Design one cheek of the hip bracket on a powered leg orthosis. It holds the fixed half of the hip joint and one end of the pivot on which the hip's drive swings. Datum: hip axis, x back, z up, in mm.

- Inner face 32 from the leg's middle plane.
- Hip block, 64 wide: M5 threads at (47.4, -65.8), (68.6, -44.5), (68.6, -87.0) and (89.8, -65.8); 4 mm dowels stand out at (58.0, -76.4) and (79.2, -55.2).
- Base spacer: M5 threads at (49, -181) and (91, -181); 4 mm dowels stand out 4 mm at (38.5, -181) and (97.5, -181). With the other cheek's pair they take the leg's moment, up to 200 N m, into the frame.
- The frame's post ends at z = -190 and must not be touched.
- Drive pivot at (93, -156): an 8 mm pin, its flange held by three M2.5 screws on a 13 mm circle. It reaches 6 mm past the inner face into the drive's bush, where it carries 2.15 kN, half the drive's peak.
- The hub, 29 in radius about the axis, must stay open for service.
- Twenty a year, used indoors.

The hip block and the base spacer end in one plane, so a flat plate does the job: 6061-T6, 8 mm thick, milled in two set-ups and anodised. At 83 x 154.5 mm it covers all the holes. Its top edge stops 34.5 mm below the hip axis, which leaves the hub free, and its lower edge stays 1 mm above the post.

The pivot pin decides whether 8 mm is enough. It bears on about 7.2 mm beyond the chamfer, so 2150 / (8 x 7.2) = 37 MPa on average. But the bush loads its free end, about 3.1 mm past the inner face and 6.7 mm from the middle of that length. If the flange gave no help, the pressure at the hole's inner edge would reach 37 x (1 + 6 x 6.7 / 7.2) = 244 MPa. 6061-T6 yields in bearing at about 350 MPa, so 8 mm is enough, but with no great margin. The chamfer clears the root radius under the pin's flange.

The six M5 holes are countersunk, to keep the outer face flat. The hip block's dowels pass through reamed slip holes, so the plate lifts off without pulling them. The base dowels enter blind holes from the inside, 5.5 mm deep. This cheek's half of the leg's moment puts 100 000 / 59 = 1700 N on each. They bear on 3.3 mm between the chamfers of pin and hole, so 1700 / (4 x 3.3) = 129 MPa, which the plate also carries. Corners are rounded at 8 mm.

CAD program (build123d, mm):

```python
"""Bracket plate near.

The origin is on the hip axis, in the leg's middle plane: X back, Y up (the brief's z), Z outward along the axis.
"""

import math
from build123d import *

PITCH = {2: 0.4, 2.5: 0.45, 3: 0.5, 4: 0.7, 5: 0.8, 8: 1.25}
TAP_DRILL = {2.5: 2.05, 3: 2.5, 4: 3.3, 5: 4.2, 8: 6.8}
CLEAR = {2.5: 2.9, 3: 3.4, 4: 4.5, 5: 5.5}
SINK = 2.24  # countersink of ISO 10642, in diameters
LEAD_IN = 0.3
DOWEL_D = 4
DOWEL_SLIP = DOWEL_D + 0.03
DOWEL_SPARE = 1.5  # a blind hole is so much deeper than its dowel goes
PIVOT_D = 8
PIVOT_PCD = 13
PIVOT_ROOT_R = 0.8  # under the flange, which holds the pin square against the jack's force; the seat's chamfer clears it
HIP_NECK_ANGLE = -45
HIP_SCREWS = [(u, v) for u in (80, 110) for v in (-13, 17)]
HIP_DOWELS = [(95, -13), (95, 17)]
LEAD_WAY = {"Hip": (95, 0, 9), "Knee": (81, 5, 7.5), "Ankle": (81, 5, 7.5)}  # the sensor leads' radial passage: how far out they turn to the far side, its direction and its bore
GROMMET_D = 9
BRACKET_W, BRACKET_T = 64, 8
BRACKET_OUT = BRACKET_W / 2 + BRACKET_T
BRACKET_X, BRACKET_Z, BRACKET_R = (28, 111), (-189, -34.5), 8
HIP_TRUNNION = (93, -156)
BASE_Z = -181
BASE_SCREWS = [(49, BASE_Z), (91, BASE_Z)]
BASE_DOWELS, BASE_DOWEL_OUT = [(38.5, BASE_Z), (97.5, BASE_Z)], 4  # blind in the plates; they take the whole leg's moment into the frame
BOARD_HOLES = [(-10, 0), (10, 0)]
BOX_AT = (81, -86)
BOX_POSTS = [(x, y) for x in (-24, 24) for y in (-41, 41)]
BOX_TAP = 5.4
HIP_BOARD = (86, -89, -90)
DOWN = (Align.CENTER, Align.CENTER, Align.MAX)


def polar(r, angle, about=(0, 0)):
    return about[0] + r * math.cos(math.radians(angle)), about[1] + r * math.sin(math.radians(angle))


def heading(p):
    return math.degrees(math.atan2(p[1], p[0]))


def turned(p, angle, about=(0, 0)):
    return polar(math.hypot(*p), heading(p) + angle, about)


def circle_of(pcd, count, first, about=(0, 0)):
    return [polar(pcd / 2, first + k * 360 / count, about) for k in range(count)]


def blend(point, radius):
    """Rounds the corner of the open sketch that lies at point."""
    fillet(vertices().sort_by_distance((*point, 0))[0], radius)


def corners(*points):
    """A face through corners (x, y), or (x, y, radius) where they are rounded."""
    with BuildSketch() as sketch:
        Polygon(*[p[:2] for p in points], align=None)
        for p in points:
            if len(p) > 2:
                blend(p[:2], p[2])
    return sketch.sketch


def slab(sketch, z0, z1, mode=Mode.ADD, plane=Plane.XY):
    """Extrudes a flat sketch between two heights of a plane."""
    extrude(plane.offset(z0) * sketch, amount=z1 - z0, dir=plane.z_dir, mode=mode)


def on(points, z, side=1):
    """Places on the face at height z, on the upper (1) or lower (-1) side, each looking out of the piece."""
    return [Location((x, y, side * z), (0 if side > 0 else 180, 0, 0)) for x, y in points]


def drilled(places, d, depth, mouth=0):
    """Holes into the piece, with a 90 degree countersink or lead-in of diameter mouth."""
    with Locations(*places):
        Cylinder(d / 2, depth, align=DOWN, mode=Mode.SUBTRACT)
        if mouth:
            Cone(d / 2, mouth / 2, (mouth - d) / 2, align=DOWN, mode=Mode.SUBTRACT)


def reamed(places, d, depth):
    drilled(places, d, depth, d + 2 * LEAD_IN)


def countersunk(places, m, depth):
    drilled(places, CLEAR[m], depth, SINK * m)


def pilot_depth(m, depth):
    return depth + 2 * PITCH[m]


def tapped(places, m, depth, through=False):
    drilled(places, m, depth)
    if not through:
        drilled(places, TAP_DRILL[m], pilot_depth(m, depth))


def board_screws(board):
    return [turned(p, board[2], board) for p in BOARD_HOLES]


def lead_turn(joint):
    return polar(*LEAD_WAY[joint][:2])


def pivot_screws(at, first):
    return circle_of(PIVOT_PCD, 3, first, at)


def pivot_seat(at, first, z, side, thickness):
    drilled(on([at], z, side), PIVOT_D, thickness, PIVOT_D + 2 * PIVOT_ROOT_R)
    tapped(on(pivot_screws(at, first), z, side), 2.5, thickness, through=True)


HIP_SCREWS_XZ = [turned(p, HIP_NECK_ANGLE) for p in HIP_SCREWS]
HIP_DOWELS_XZ = [turned(p, HIP_NECK_ANGLE) for p in HIP_DOWELS]
HIP_LEAD_XZ = turned(lead_turn("Hip"), HIP_NECK_ANGLE)
BOX_SCREWS = [(BOX_AT[0] + x, BOX_AT[1] - y) for x, y in BOX_POSTS]
side = 1

with BuildPart() as plate:
    outline = corners(*[(BRACKET_X[i], BRACKET_Z[k], BRACKET_R) for i, k in ((0, 0), (1, 0), (1, 1), (0, 1))])
    slab(outline, side * BRACKET_W / 2, side * BRACKET_OUT)
    countersunk(on(HIP_SCREWS_XZ + BASE_SCREWS, BRACKET_OUT, side), 5, BRACKET_T)
    reamed(on(HIP_DOWELS_XZ, BRACKET_OUT, side), DOWEL_SLIP, BRACKET_T)
    reamed(on(BASE_DOWELS, -BRACKET_W / 2, -side), DOWEL_SLIP, BASE_DOWEL_OUT + DOWEL_SPARE)
    pivot_seat(HIP_TRUNNION, 180, BRACKET_OUT, side, BRACKET_T)
    if side < 0:  # the far plate carries the hip's board and the socket box
        reamed(on([HIP_LEAD_XZ], BRACKET_OUT, side), GROMMET_D, BRACKET_T)
        tapped(on(BOX_SCREWS + board_screws(HIP_BOARD), BRACKET_OUT, side), 3, BOX_TAP)

result = plate.part
```
